Please draw the rear wall of a drawer box. Its job is to keep the goods in, hold the rear edge of the bottom sheet, and support two battens under that sheet.

Datum: the lower edge of the box, and its centre line. The box sides are 15 thick, 811.5 apart and 160 high. Each is drilled for 5 x 40 screws, driven from outside, at 48 and 112 up, with an 8 x 30 dowel at 80, 10 of it in the side. These holes stand in one line, 7.5 behind the battens' ends. The sheet is 2.7 thick, lies 15 up and reaches 4 past this wall's inner face. The battens are 50 wide and 15 thick, fill the space below the sheet, and end square against the wall, centred 150 either side.

Up to 10 kg of household goods slide against it when the drawer is pushed shut. There are 29 mm free behind it. Yearly need: 10,000.

The sides fix the length at 811.5, and I match their height of 160 so that the rim is level all round. The wall is 15 mm foil-faced MDF. That gives the end screws a core to bite in, with 3.5 mm pilots 26 deep, and leaves 10 of board behind the sheet's groove. The groove is 3.2 wide and 5 deep and runs from end to end, since the sides cover its ends.

The battens are held by one 5 mm screw each, through the wall from behind. Nobody sees that face, so cams would be money wasted. The screws sit in the middle of the batten, 7.5 up, where the 10 mm countersink still leaves 2.5 to the lower edge.

A dowel hole in each end, between the two pilots, sets the height while the screws are driven. Only the upper edge is banded; the others are out of sight.

CAD program (FreeCAD, mm):

```python
"""Drawer back. The origin is the middle of the board, 80 above the box's lower edge; the inner face looks to -Y."""

import FreeCAD as App
import Part
from FreeCAD import Vector

HANDS = (-1, 1)
BOARD = 15
INSIDE = 867  # between the cabinet's sides
GROOVE = 3.2
GROOVE_DEEP = 5
BOX_H = 160
BATTEN_X = 150
RUNNER_GAP, BOX_PLAY = 12.5, 0.5  # the runners take a box that is 0 to 1 under size
BOX_IN = INSIDE - 2 * (RUNNER_GAP + BOARD) - BOX_PLAY
PITCH = 32
DOWEL_D, DOWEL_L, DOWEL_IN, DOWEL_ROOM = 8, 30, 10, 0.5  # dowel 8 x 30, DOWEL_IN of it in the face, with room at each end
SCREW_D = 5
SCREW_CLEAR = 5.5
SCREW_PILOT = 3.5
SCREW_L = 40

back = Part.makeBox(BOX_IN, BOARD, BOX_H, Vector(-BOX_IN / 2, -BOARD / 2, -BOX_H / 2))

groove = Part.makeBox(
    BOX_IN,
    2 * GROOVE_DEEP,
    GROOVE,
    Vector(-BOX_IN / 2, -BOARD / 2 - GROOVE_DEEP, -BOX_H / 2 + BOARD),
)
back = back.cut(groove)

# the edge bores for dowels and screws
for h in HANDS:
    inward = Vector(-h, 0, 0)
    back = back.cut(
        Part.makeCylinder(
            DOWEL_D / 2, DOWEL_L - DOWEL_IN + DOWEL_ROOM, Vector(h * BOX_IN / 2, 0, 0), inward
        )
    )
    for z in (-PITCH, PITCH):
        back = back.cut(
            Part.makeCylinder(
                SCREW_PILOT / 2, SCREW_L - BOARD + 1, Vector(h * BOX_IN / 2, 0, z), inward
            )
        )

# countersunk screw holes
for h in HANDS:
    top = Vector(h * BATTEN_X, BOARD / 2, -BOX_H / 2 + BOARD / 2)
    back = back.cut(Part.makeCylinder(SCREW_CLEAR / 2, BOARD, top, Vector(0, -1, 0)))
    back = back.cut(Part.makeCone(SCREW_D, 0, SCREW_D, top, Vector(0, -1, 0)))

result = back
Part.show(result)
```
